The idler axle of an underwater track slides in a slot to tension the belt, and something must keep it from slipping inward out of the outer beam. The beam is polypropylene; its slot is 20.2 mm wide and 40.2 mm long. The axle is stainless, 20 mm across, and ends level with the beam's outer face. It can move 0.2 mm outward before the wheel's spacer meets the beam, so its end still reaches the cap if the beam is slightly thick.

In that end is an M6 thread 12 mm deep, for an M6 × 16 screw with a 10 mm head. The side force can reach 215 N in sea water, yet the axle must stay free to slide when the belt is adjusted. Make two for this year's robot.

The cap has to be wider than the slot and sit on the axle, not squeeze the beam. A turned disc of 316, 30 mm across, overlaps the slot by nearly 5 mm on each side. That gives about 136 mm² on the plastic, so 215 N presses with 1.6 MPa, which polypropylene stands.

The screw pulls the disc against the axle's steel end. It can be tight while the axle still slides, because the clamping force never passes through the beam.

At 6 mm thick the disc stays stiff where it overhangs the axle, and it leaves 10 mm of the screw in the 12 mm thread, so the screw doesn't bottom. The hole is 6.6 mm. The edges have a 0.3 mm chamfer, so that they don't scrape the plastic as the cap moves along it.

The model, in FreeCAD:

```python
"""Axle cap."""

import FreeCAD as App
import Part
from FreeCAD import Vector

CLEAR = {2.5: 2.9, 3: 3.4, 4: 4.5, 5: 5.5, 6: 6.6, 8: 9, 10: 11}
AXLE_CAP_D = 30
AXLE_CAP_T = 6


def bush(outer, inner, length):
    body = Part.makeCylinder(outer / 2, length)
    rims = [e for e in body.Edges if isinstance(e.Curve, Part.Circle)]
    body = body.makeChamfer(0.3, rims)
    bore = Part.makeCylinder(inner / 2, length + 2, Vector(0, 0, -1))
    return body.cut(bore)


cap = bush(AXLE_CAP_D, CLEAR[6], AXLE_CAP_T)

result = cap
Part.show(result)
```
